- Hollow centre stud of a prosthetic wrist; it holds hand and forearm together and lets the wiring through.
- The wrist pattern fixes the thread: M12 x 1.5.
- Datum: the face of the hand's plate on which the stud's head bears. The plate's thread runs from there for 13.7 mm.
- Next along the stud come a washer at 14 to 15.5 mm, a disc spring to 16.6 mm and a 6 mm locknut to 22.6 mm. The washer has a 12.2 mm hole with flats 9.6 mm apart and must not turn on the stud.
- The head lies in an 18.4 mm hole of the palm.
- Six wires pass through in a 7 mm sleeve. Their plugs go first, one by one; the largest is 6.6 x 1.8 mm.
- Tension: 860 N from the spring and 50 N from a carried bag.
- It must be possible to tighten it from an open end. 150 a year, in sweat.

The bore does two jobs. A hexagon of 7 mm across flats, broached right through, takes the key that screws the stud home and afterwards the wires. The largest plug measures 6.8 mm over its corners, so it just passes.

A through-hexagon leaves little metal, so I use stainless steel. I chose 303 because it cuts freely, but its sulphur lets salt sweat pit it. Before the stud is made, the steel must change to 316, which is as strong. The weakest section is the 9.8 mm relief under the head: 75.4 - 42.4 = 33 mm². There 910 N gives 28 MPa.

The head is 15 mm across and only 1.5 mm high, as it needs no outside grip. The relief is 2.5 mm long and lets the thread run out, so the head seats flat.

The stud is 24 mm long and passes the nut by 1.4 mm. Two milled flats, 9.4 mm across, cover the last 10.5 mm and key the washer, so that wrist friction can't unwind the nut. The nut still has more than half of the thread's circumference.

CAD program (CadQuery, mm):

```python
"""Wrist stud. M12 x 1.5. The head bears at z = 0, and the shank runs toward -Z. A key in the hexagon screws it home; the harness runs through afterwards. The flats drive the keyed washer."""

import math

import cadquery as cq

STUD_THREAD = 12
STUD_HEX = 7
STUD_HEAD = (15, 1.5)
STUD_RELIEF = (9.8, 2.5)
STUD_LENGTH = 24
STUD_FLATS = (9.4, 10.5)  # across and long


def turned(profile):
    """A solid of revolution about Z from its half section (radius, z)."""
    return cq.Workplane("XZ").polyline(profile).close().revolve(360, (0, 0, 0), (0, 1, 0))


def stud_profile():
    (head, high), (neck, wide), r = STUD_HEAD, STUD_RELIEF, STUD_THREAD / 2
    return [(0, high), (head / 2 - 0.3, high), (head / 2, high - 0.3), (head / 2, 0), (neck / 2, 0), (neck / 2, -wide), (r, -wide), (r, 1 - STUD_LENGTH), (r - 1, -STUD_LENGTH), (0, -STUD_LENGTH)]


hex_corner = STUD_HEX / 2 / math.cos(math.pi / 6)
hexagon = (
    cq.Workplane("XY")
    .polyline([(hex_corner * math.cos(i * math.pi / 3), hex_corner * math.sin(i * math.pi / 3)) for i in range(6)])
    .close()
    .extrude(STUD_LENGTH, both=True)
)
flats = (
    cq.Workplane("XY")
    .workplane(offset=-STUD_LENGTH)
    .rarray(1, STUD_FLATS[0] + STUD_THREAD, 1, 2)
    .rect(2 * STUD_THREAD, STUD_THREAD)
    .extrude(STUD_FLATS[1])
)
stud = turned(stud_profile()).cut(hexagon).cut(flats)

result = stud
```
